- Tinted window that closes the eye opening of a child's toy mask from inside.
- Datum: the middle of the mask's open back; sizes in mm.
- The mask's inner face round the opening is an ellipsoid with half axes of 72 across, 95 up and 105 forward, centred 9 behind the datum. Along the lower edge, from about 15 to 28 across on each side, the hollow of the mouth guard takes its place, and the mask's wall stands up to 9 further forward.
- The opening is symmetric. Its corners on one side, across/up, are 0/-14, 20/-22, 50/-10, 53/23 and 0/21.
- The child's face comes to 78 in front of the datum.
- It must not splinter near the eyes when the mask is dropped or sat on, and the child has to see through it while driving.
- 20,000 a year.

Eyes sit right behind this piece, so splinters rule out acrylic and polystyrene. Polycarbonate bends instead of shattering, and a smoke tint can be moulded in.

A flat sheet would touch the curved mask only in places. The visor is a piece of the same ellipsoid, 0.1 mm inside the mask's face, which leaves room for a thin film of glue. Its edge runs about 4 to 7 mm past the opening, measured along the curve, and from outside the joint is hidden. The two lower corners decide its outline, since the mask is hollow there behind its mouth guard. With the opening's corner at 20/-22, the visor would have nothing to be glued to over about 13 mm on each side, and a gap of up to 9 mm would stay open. So the visor is drawn for a corner at 20/-15, which puts its edge on the ellipsoid there too. The mask's designer is asked to raise that corner of the opening by the same 7 mm, on both sides; the visor fits only a mask with this change. The opening is then still about 37 mm high at that corner, against 35 in the middle.

It is 1.6 mm thick, and the curve adds stiffness. About 16 mm stays free in front of the face. Since both faces follow one curve at an even thickness, the view is bent very little.

The sides taper toward the ellipsoid's centre, and the piece draws straight forward from its mould.

The model, in CadQuery:

```python
"""Visor."""

import math
import cadquery as cq

MASK_WALL = 2
SKULL = (74, 98, 97)
VISOR = [(0, -14), (20, -15), (50, -10), (53, 23), (0, 21)]  # the mask's opening; its lower corner keeps the visor's edge above the mouth guard's hollow
EGG_BEHIND = 9


def whole(half):
    """A symmetric outline from its left half."""
    return [*half, *((-c[0], *c[1:]) for c in reversed(half) if c[0])]


def inset(outline, by):
    """An anticlockwise outline with each side moved inward."""
    sides = [(cq.Vector(q) - cq.Vector(p)).normalized() for p, q in zip(outline, outline[1:] + outline[:1])]
    out = []
    for k, p in enumerate(outline):
        a, b = sides[k - 1], sides[k]
        turn = a.x * b.y - a.y * b.x
        shift = (b - a) * (by / turn)
        out.append((p[0] + shift.x, p[1] + shift.y))
    return out


def egg(radii, wall=0.0):
    """An ellipsoid whose middle lies a little behind the mask's back, so that its rim has draft."""
    a, b, c = (r - wall for r in radii)
    ball = cq.Workplane("XY").sphere(1).rotate((0, 0, 0), (0, 0, 1), 90).val()
    stretch = cq.Matrix([[a, 0, 0, 0], [0, b + EGG_BEHIND, 0, EGG_BEHIND], [0, 0, c, 0], [0, 0, 0, 1]])
    return cq.Workplane(obj=ball.transformGeometry(stretch))


(a, b, c), centre = SKULL, cq.Vector(0, EGG_BEHIND, 0)
rays = [cq.Vector(x, -(b + EGG_BEHIND) * math.sqrt(1 - (x / a) ** 2 - (z / c) ** 2), z) for x, z in inset(whole(VISOR), -5)]
opening = cq.Solid.makeLoft(
    [cq.Wire.makePolygon([centre - ray * (depth / ray.y) for ray in rays], close=True) for depth in (30, 130)],
    True,
)

result = (
    egg(SKULL, MASK_WALL + 0.1)
    .intersect(cq.Workplane(obj=opening))
    .cut(egg(SKULL, MASK_WALL + 1.7))
)
```
